An aquarium lamp's head hangs from a slotted arm, and this part locks it wherever the owner has slid it.

- It runs on an M8 coarse stud that rises 23 mm above the arm's top face.
- The arm is 35 mm wide. Its slot is 8.5 mm wide and runs along the arm.
- Tightened, it must pull the stud with at least 570 N, so that a knock on the head's corner doesn't rock the joint.
- Slackened a quarter turn, it must free the head to slide while still carrying its 17 N.
- Wet fingers, no tools, damp air above fresh water.
- 10,000 a year.

The square is as wide as the arm. Straight on the metal along both sides of the slot, it would rub at a mean radius of about 14 mm, far more than an ordinary M8 nut. With friction of 0.15, 570 N would then take 570 x (0.2 for the pitch + 0.6 for the thread + 0.15 x 14 for the face) = 1,650 N mm, or 1.7 N m. The square gives fingers flat sides to push on, 25 mm long between the rounded corners, so the two forces are at most 25 mm apart: 1.7 / 0.025 = 68 N each.

That is too much for many wet hands, so a stainless ISO 7089 M8 washer goes under the nut, 16 mm across and 1.6 mm thick. The nut rubs on it at about 6.3 mm, which brings the torque down to 570 x (0.2 + 0.6 + 0.15 x 6.3) = 1,000 N mm, or 1.0 N m, and the forces to 40 N each.

I saw it from square 6063-T6 bar, then face it, mill its corners round, tap and anodise it. No tool has to be paid for.

It is 13 mm high, which gives 1.6 diameters of thread in aluminium and enough side to hold, and leaves 8 mm of stud above once the washer is under it. The upright corners are rounded to 5 mm for the hand. A 0.4 mm chamfer round both faces keeps sharp edges off the fingers.

CAD program (CadQuery, mm):

```python
"""Hand nut, turned on an ISO 7089 M8 washer."""

import cadquery as cq

ARM_W = 35
ARM_R = 5
NUT_H = 13
EDGE_BREAK = 0.4
STUD_D = 8


result = (
    cq.Workplane("XY")
    .box(ARM_W, ARM_W, NUT_H, centered=(True, True, False))
    .edges("|Z")
    .fillet(ARM_R)
    .faces("<Z or >Z")
    .edges()
    .chamfer(EDGE_BREAK)
    .faces(">Z")
    .workplane()
    .hole(STUD_D)  # M8
)
```
